Please draw the level member of a hose mast on a welding robot. It holds a 32 mm hose pack above the forearm, and at its front end a post of 20 mm square tube, 2 mm wall, rises to lift the pack toward the torch.

Datum is the corner where the centre lines of boom and post cross. The boom is welded on a block 20 mm wide and 40 long, centred 350 mm behind the corner. The pack comes alongside about 500 mm behind the corner, lies on top from 400 mm forward, and is tied down at 320 and 200 mm. It may tug at the corner with 100 N in any direction. People grip the rear end when they thread the hoses. Keep the rear within 550 mm; beyond that it gets in the way. We make 300 masts a year.

The same 20 × 2 mm square tube as the post makes the simplest corner: both are sawn at 45° and welded, which also closes the front end. I choose S355 and cut it 520 mm long on the centre line, which leaves 120 mm of tube behind the place where the pack comes to lie on top.

The worst section is at the front of the block, 330 mm from the corner. A tug of 100 N gives 33 N m there. The tube's section modulus would be (20⁴ − 16⁴) / (6 × 20) = 787 mm³ with sharp corners, and is about 725 mm³ with its rounded ones, so the stress is 46 MPa, or at most 59 MPa when the tug is diagonal, far below 355. The corner moves about 0.8 mm, which a hose doesn't notice. A solid bar would weigh nearly three times as much, out on a moving arm.

The flat top gives the pack a place to lie, and ties can go round tube and pack together without any holes. The outer and inner edges of the open rear end are both ground to a 0.5 mm bevel for the hands. Left sharp, as the saw leaves it, the inner edge can cut a finger at the 16 mm opening. Between the bevels, 1 mm of the wall's end stays flat.

The part in CadQuery (millimetres):

```python
"""Mast boom. The origin is the corner; x runs back along the boom, and y points up."""

import cadquery as cq

EDGE_BEVEL = 0.5  # ground on the outer and inner edges of the rear end
MAST_TUBE = 20
MAST_LONG = 520
MAST_WALL = 2


def mitred_tube(long):
    """Square tube along x, from a 45 degree mitre at the origin."""
    start = cq.Workplane("YZ", origin=(-MAST_TUBE, 0, 0))
    bore = (
        start.rect(MAST_TUBE - 2 * MAST_WALL, MAST_TUBE - 2 * MAST_WALL)
        .extrude(long + MAST_TUBE)
        .edges("|X")
        .fillet(1)
    )
    tube = (
        start.rect(MAST_TUBE, MAST_TUBE)
        .extrude(long + MAST_TUBE)
        .edges("|X")
        .fillet(MAST_WALL + 1)
        .cut(bore)
    )
    reach = 2 * MAST_TUBE
    mitre = (
        cq.Workplane("XY")
        .polyline([(-reach, -reach), (reach, reach), (-reach, reach)])
        .close()
        .extrude(MAST_TUBE, both=True)
    )
    return tube.cut(mitre)


boom = mitred_tube(MAST_LONG).faces(">X").edges().chamfer(EDGE_BEVEL)

result = boom
```
